A link inside a prosthetic thumb makes the end joint bend along with the knuckle, so that one tendon can close both. Seen from the side, with angles from the palm direction toward the tip, one 2 mm pin stands still 5.5 mm from the knuckle's axis at -10 degrees. The other 2 mm pin moves with the end link, 4.8 mm from the end joint's axis at -110 degrees. The axes are 25 mm apart, and the link must fit with the knuckle bent 12 degrees and the end joint 33. Both joints turn on 4 mm pins, which the link has to clear from knuckle 0, end joint 20 to knuckle 60, end joint 90 degrees. It runs in a slit 1.6 mm wide and carries up to 140 N, pushing or pulling. The yearly need is 20.

The two pins lie 23.82 mm apart in the given pose, and that is the link's length. In a 1.6 mm slit, a 1 mm plate leaves 0.3 mm a side. Hard stainless strip, type 301, is laser-cut to outline and its two holes are reamed to 2.03 mm, because play at a 4.8 mm arm is multiplied about five times at the thumb's pad.

The bar can be straight. Its closest pass is at the end joint when the thumb is closed, where its middle line is 3.7 mm from the axis. At 2.6 mm wide, it still clears the 2 mm radius of the joint pin by 0.4 mm.

The eyes are 3.8 mm across, which leaves 1.77 mm² beside a hole: 140 / 1.77 = 79 MPa. In compression the bar buckles at about π² × 190,000 × 0.217 / 23.82² = 720 N, five times the load. The corners between eye and bar are rounded to 1 mm.

The model, in FreeCAD:

```python
"""Thumb coupler."""

import math
import FreeCAD as App
import Part
from FreeCAD import Vector

THUMB_CRANK, THUMB_HEEL = (5.5, -10), (4.8, -110)  # radius and angle of its two pins
COUPLER_T = 1
COUPLER_W = 2.6
COUPLER_EYE = 3.8
COUPLER_HOLE = 2.03
SHEET_FILLET = 1
THUMB_MIDDLE = 25
THUMB_KNUCKLE_POSE, THUMB_END_POSE = 12, 33
THUMB_MIDDLE_FRAME = App.Placement(Vector(0, 0, 0), App.Rotation(Vector(1, 0, 0), -THUMB_KNUCKLE_POSE))
THUMB_MIDDLE_END = App.Placement(Vector(0, 0, THUMB_MIDDLE), App.Rotation(Vector(1, 0, 0), -THUMB_END_POSE))
THUMB_SPAN = THUMB_MIDDLE_FRAME * THUMB_MIDDLE_END  # from the coupler's crank to its heel


def polar(radius, angle):
    return radius * math.cos(math.radians(angle)), radius * math.sin(math.radians(angle))


def coupler_ends():
    """Its two pins, in the frame of its crank."""
    return Vector(0, *polar(*THUMB_CRANK)), THUMB_SPAN.multVec(Vector(0, *polar(*THUMB_HEEL)))


def coupler_length():
    crank, heel = coupler_ends()
    return round((heel - crank).Length, 2)


def coupler_outline(length):
    """x runs from the crank's pin to the heel's."""
    eye_r = COUPLER_EYE / 2
    half_w = COUPLER_W / 2

    # inside corners, each rounded by an arc tangent to the eye and the strip
    center_y = half_w + SHEET_FILLET
    center_x = math.sqrt((eye_r + SHEET_FILLET) ** 2 - center_y ** 2)
    angle = math.degrees(math.atan2(center_y, center_x))
    eye_x, eye_y = polar(eye_r, angle)
    mid_x, mid_y = polar(SHEET_FILLET, (angle + 180 + 270) / 2)
    mid_x, mid_y = center_x + mid_x, center_y + mid_y

    # counterclockwise: an eye, then the strip's side that leads to the other eye
    edges = []
    for x, other, way in ((0, length, 1), (length, 0, -1)):
        eye_start = Vector(x + way * eye_x, way * eye_y, 0)
        eye_end = Vector(x + way * eye_x, -way * eye_y, 0)
        side_start = Vector(x + way * center_x, -way * half_w, 0)
        side_end = Vector(other - way * center_x, -way * half_w, 0)
        next_eye = Vector(other - way * eye_x, -way * eye_y, 0)
        edges += [
            Part.Arc(eye_start, Vector(x - way * eye_r, 0, 0), eye_end).toShape(),
            Part.Arc(eye_end, Vector(x + way * mid_x, -way * mid_y, 0), side_start).toShape(),
            Part.LineSegment(side_start, side_end).toShape(),
            Part.Arc(side_end, Vector(other - way * mid_x, -way * mid_y, 0), next_eye).toShape(),
        ]
    return Part.Face(Part.Wire(edges))


length = coupler_length()

link = coupler_outline(length).extrude(Vector(0, 0, COUPLER_T))
for x in (0, length):
    link = link.cut(Part.makeCylinder(COUPLER_HOLE / 2, COUPLER_T + 2, Vector(x, 0, -1)))

result = link
Part.show(result)
```
